The flange joins a robot's welded box arm to its lifting carriage. Heights are from the arm's top face, x from its middle.

- Carriage face: 276 mm wide, from +12 to -300. M10 threads at x = ±112, heights -2, -88, -144, -200, -286. Dowels of 10 mm at (-112, -116) and (112, -172).
- Arm: 166 wide, 0 to -280 high, walls 8 thick, welded on.
- A gearbox 120 square, centred at -70, passes through from the carriage. So do two nuts, 20 across, at (-25, -190) and (8, -190).
- M6 screws for a cable bracket at (-130, -34) and (-130, -62), and for a clip at (-107, -168).
- Bending 2.5 kN m, twist 1 kN m.
- 60 a year.

I repeat the carriage's outline, 276 × 312 mm. This leaves 55 mm beside the arm on each side, and the M10 screws stand 29 mm from its walls, free for a key. With ten screws the top pair takes the most: 2.5 × 10⁶ × 298 / 336,560 = 2.2 kN each, little for M10.

The window is 148 × 196 mm, from -9 to -205. It stays 1 mm inside the arm's walls and top plate, so the welds keep their full footing, and it lets gearbox and nuts through.

The blank is laser-cut from 15 mm S235. Welding the arm on one side bows it, so its carriage face is then milled, down to 14 mm. Screw holes are drilled and dowel holes reamed in that set-up, which squares the arm to the carriage. The three M6 threads go right through.

CAD program (build123d, mm):

```python
"""Arm flange. Heights run along y; the carriage face lies on z = 0, and the arm is welded to the face at z = 14."""

from build123d import *

CLEAR = {3: 3.4, 4: 4.5, 5: 5.5, 6: 6.6, 8: 9, 10: 11, 12: 13.5, 16: 17.5}
CARRIAGE_W = 276
CARRIAGE_TOP = 12
CARRIAGE_BOTTOM = -300
ARM_BOLTS = [(x, z) for x in (-112, 112) for z in (-2, -88, -144, -200, -286)]
ARM_DOWELS = [(-112, -116), (112, -172)]
ARM_DOWEL_D = 10
BRACKET_SCREWS = [(-130, -34), (-130, -62)]
ROOT_T = 14
ROOT_WINDOW = (148, 196)
ROOT_WINDOW_Z = -107
P_CLIP_REACH = 31
P_CLIP_AT = (-CARRIAGE_W / 2, -168)
P_CLIP_SCREW = (P_CLIP_AT[0] + P_CLIP_REACH, P_CLIP_AT[1])
DOWN = (Align.CENTER, Align.CENTER, Align.MAX)


def holes(diameter, points, face, depth):
    """Holes into a face: a height, or a place whose z looks out of the metal."""
    with Locations(face if isinstance(face, Location) else Pos(0, 0, face)):
        with Locations(*points):
            Cylinder(diameter / 2, depth, align=DOWN, mode=Mode.SUBTRACT)


def carriage_sketch():
    with BuildSketch() as plate:
        with Locations((0, CARRIAGE_TOP)):
            RectangleRounded(CARRIAGE_W, CARRIAGE_TOP - CARRIAGE_BOTTOM, 3, align=(Align.CENTER, Align.MAX))
    return plate.sketch


with BuildPart() as flange:
    with BuildSketch():
        add(carriage_sketch())
        with Locations((0, ROOT_WINDOW_Z)):
            RectangleRounded(*ROOT_WINDOW, 8, mode=Mode.SUBTRACT)
    extrude(amount=ROOT_T)
    holes(CLEAR[10], ARM_BOLTS, ROOT_T, ROOT_T)
    holes(ARM_DOWEL_D, ARM_DOWELS, ROOT_T, ROOT_T)
    holes(6, [*BRACKET_SCREWS, P_CLIP_SCREW], ROOT_T, ROOT_T)

result = flange.part
```
